- Covers a belt drive on the right side of a welding robot's wrist. Coordinates are x forward and z up from the wrist's tilt axis; depth is outward from the rim's face.
- The rim's outline is a band round circles (x, z, radius): (0, 0, 52), (−190, 8, 80), (−252, 55, 32), (−264, 4, 20). Its underside is hollowed by (−200, −40, 50) and (−195, −190, 200).
- The rim is 9.5 wide, with foam inside a metal lip.
- M4 threads at (46.5, 0), (−20, 51.5), (−95, 67.3), (−172, 80.3), (−271, 73.5), (−262, −10.3), (−195, 15), (−116, −0.5), (−40, −33.5).
- Pulleys 36 across turn at (0, 0), to depth 11, and at (−231, 55), to depth 10.
- The torch works in tight corners: keep within 18 mm of depth.
- Hot spatter and blows. 400 a year.

The wrist gets knocked against workpieces, so the cover is a stiff aluminium shell and not a thin pressing. I sand cast it in A356, with 1.5° of draft outside and 3° inside, and mill the rim's face flat.

It is 15 mm deep. A roof of 3.5 mm leaves 11.5 mm inside, only 0.5 more than the pulley on the tilt axis needs. A round spot, 42 mm across and 0.5 deep, is milled there, and the gap becomes 1 mm. That costs less than making the whole wrist wider.

The outline matches the rim, so there is no step to catch. The outer edge is rounded to 6 mm. The cover's own rim is about 10.5 mm wide and bears on the metal lip, so the screws can't crush the foam. The nine screw heads are sunk 7 mm. They are 4 mm high, and all nine stay below the surface even where the edge rounds off. Over the brief's thread at (−95, 67.3) one wouldn't: that spot is only 3.8 mm from the outline, so the 8 mm counterbore would break out through the side and the head would stick out sideways by about 0.5 mm. I set this hole 1.6 mm lower, at (−95, 65.7), which is 5.4 mm from the outline. I ask the designers of the wrist's casting and of the foam to move the thread and the foam's hole down by the same 1.6 mm, on both sides of the wrist, because the left cover is this one's mirror image. No cover should be drilled before they agree: a 4.5 mm hole gives an M4 screw only 0.25 mm of play to each side, so this screw can't reach the thread where the brief has it.

The part in CadQuery (millimetres):

```python
"""Right wrist cover. y = 0 is the middle of the wrist; the rim's face is at y = -70, and depth runs from there toward -y."""

import math
import cadquery as cq

DRAFT = 1.5

ARCH = [(0, 0, 52), (-190, 8, 80), (-252, 55, 32), (-264, 4, 20), (-200, -40, -50), (-195, -190, -200)]  # x, z, radius
RIM_Y = 70
COVER_Y = 85
RIM_WIDTH = 9.5
COVER_WALL = 3.5
COVER_SPOTS = [(46.5, 0), (-20, 51.5), (-95, 65.7), (-172, 80.3), (-271, 73.5), (-262, -10.3), (-195, 15), (-116, -0.5), (-40, -33.5)]  # the third keeps its screw head inside the outline


def side_plane(depth):
    """A workplane that faces the robot's right, at y = -depth."""
    return cq.Workplane("XZ", origin=(0, -depth, 0))


def wrap(circles, plane, inset=0):
    """The outline of a band laid anticlockwise round circles (x, y, radius); a negative radius is a hollow."""
    circles = [(x, y, r - inset) for x, y, r in circles]
    spans = []
    for (ax, ay, ra), (bx, by, rb) in zip(circles, circles[1:] + circles[:1]):
        length = math.hypot(bx - ax, by - ay)
        angle = math.atan2(by - ay, bx - ax) - math.acos((ra - rb) / length)
        nx, ny = math.cos(angle), math.sin(angle)
        spans.append(((ax + nx * ra, ay + ny * ra), (bx + nx * rb, by + ny * rb)))
    band = plane.moveTo(*spans[0][0])
    for (_, b), (c, _) in zip(spans, spans[1:] + spans[:1]):
        band = band.lineTo(*b).tangentArcPoint(c, relative=False)
    return band.close()


skin = (
    wrap(ARCH, side_plane(RIM_Y))
    .extrude(COVER_Y - RIM_Y, taper=DRAFT)
    .faces("<Y")
    .edges()
    .fillet(6)
)

recess = (
    wrap(ARCH, side_plane(RIM_Y - 2), RIM_WIDTH + 0.9)
    .extrude(COVER_Y - RIM_Y - COVER_WALL + 2, taper=3)
    .faces("<Y")
    .edges()
    .fillet(2)
)

pulley_relief = side_plane(COVER_Y - COVER_WALL).circle(42 / 2).extrude(0.5)

result = (
    skin.cut(recess)
    .cut(pulley_relief)
    .copyWorkplane(side_plane(COVER_Y))
    .pushPoints(COVER_SPOTS)
    .cboreHole(4.5, 8, 7)
)
```
